People behind the robot must be able to hit its emergency stop without looking for it. The button needs a support that brings it out through the back cover, with a yellow ground behind the red head.

Take the frame's back plate as zero, y outward, and the button's axis as centre.

- Back plate: two M3 threads at x ±22, 8 mm below the axis. A 20 mm hole on the axis lets the wires through.
- Button: standard 16 mm panel type with a red head 30 mm across, its panel face at y 45. Its body reaches 24 mm behind that, and a 22 mm nut, 4 mm thick, tightens from inside.
- Back cover: a 35.5 mm round opening on the axis. Its outer face slopes: about y 43 at the opening's bottom edge, 40 on the axis and 32 at the top edge.

Allow for a blow of 300 N with the flat hand. Fifty a year, indoor use.

This is a short tube with a closed end and two ears. For 50 a year no mould pays, and milling would waste most of a block, so I print it in PA12 and paint it yellow.

The tube is 34 mm outside, 0.75 mm clear of the cover all round, and 45 mm long. Its end stands about 5 mm proud of the cover at the height of the axis, 2 mm at the bottom and 13 mm at the top, so the button can be found by touch. Seen from straight behind, it shows a yellow ring 2 mm wide round the red head.

The 28 mm bore lets the 22 mm nut in from behind with room for a tool. It leaves a 3 mm wall of 292 mm², so a 300 N blow makes about 1 MPa, passed straight to the back plate.

The end wall is 4 mm thick with the 16.2 mm hole of the panel standard. At the foot, a flange 11 mm wide and 4 mm thick carries the two screws. It lies under the cover, so only the round end shows.

The part in FreeCAD (millimetres):

```python
"""Stop pedestal. It carries the stop button out through the back cover.

Drawn in the robot's trunk frame: the back plate's outer face is y = 71, and the button's axis lies at x = 0, z = 412, with z up.
"""

import FreeCAD as App
import Part
from FreeCAD import Vector

POST_HOLE = 3.6
CAGE_HALF = 67
CAGE_PLATE = 4


def disc(diameter, centre, start, end):
    x, z = centre
    return Part.makeCylinder(diameter / 2, end - start, Vector(x, start, z), Vector(0, 1, 0))


def stroke(width, a, b, start, end):
    """A round-ended band between two points at the same height, a to the right of b."""
    r = width / 2
    z = a[1]
    top_right, low_right = Vector(a[0], start, z + r), Vector(a[0], start, z - r)
    top_left, low_left = Vector(b[0], start, z + r), Vector(b[0], start, z - r)
    outline = Part.Wire([
        Part.LineSegment(low_left, low_right).toShape(),
        Part.Arc(low_right, Vector(a[0] + r, start, z), top_right).toShape(),
        Part.LineSegment(top_right, top_left).toShape(),
        Part.Arc(top_left, Vector(b[0] - r, start, z), low_left).toShape(),
    ])
    return Part.Face(outline).extrude(Vector(0, end - start, 0))


CAGE_OUT = CAGE_HALF + CAGE_PLATE
STOP_BUTTON_Y = 116
STOP_BUTTON_Z = 412
PEDESTAL_D = 34
PEDESTAL_SCREWS = [(22, 404), (-22, 404)]

part = disc(PEDESTAL_D, (0, STOP_BUTTON_Z), CAGE_OUT, STOP_BUTTON_Y)
part = part.fuse(stroke(11, *PEDESTAL_SCREWS, CAGE_OUT, CAGE_OUT + 4)).removeSplitter()
part = part.cut(disc(PEDESTAL_D - 6, (0, STOP_BUTTON_Z), CAGE_OUT, STOP_BUTTON_Y - 4))
part = part.cut(disc(16.2, (0, STOP_BUTTON_Z), CAGE_OUT, STOP_BUTTON_Y))  # IEC 60947-5-1 panel hole
for screw in PEDESTAL_SCREWS:
    part = part.cut(disc(POST_HOLE, screw, CAGE_OUT, CAGE_OUT + 4))

result = part.removeSplitter()
Part.show(result)
```
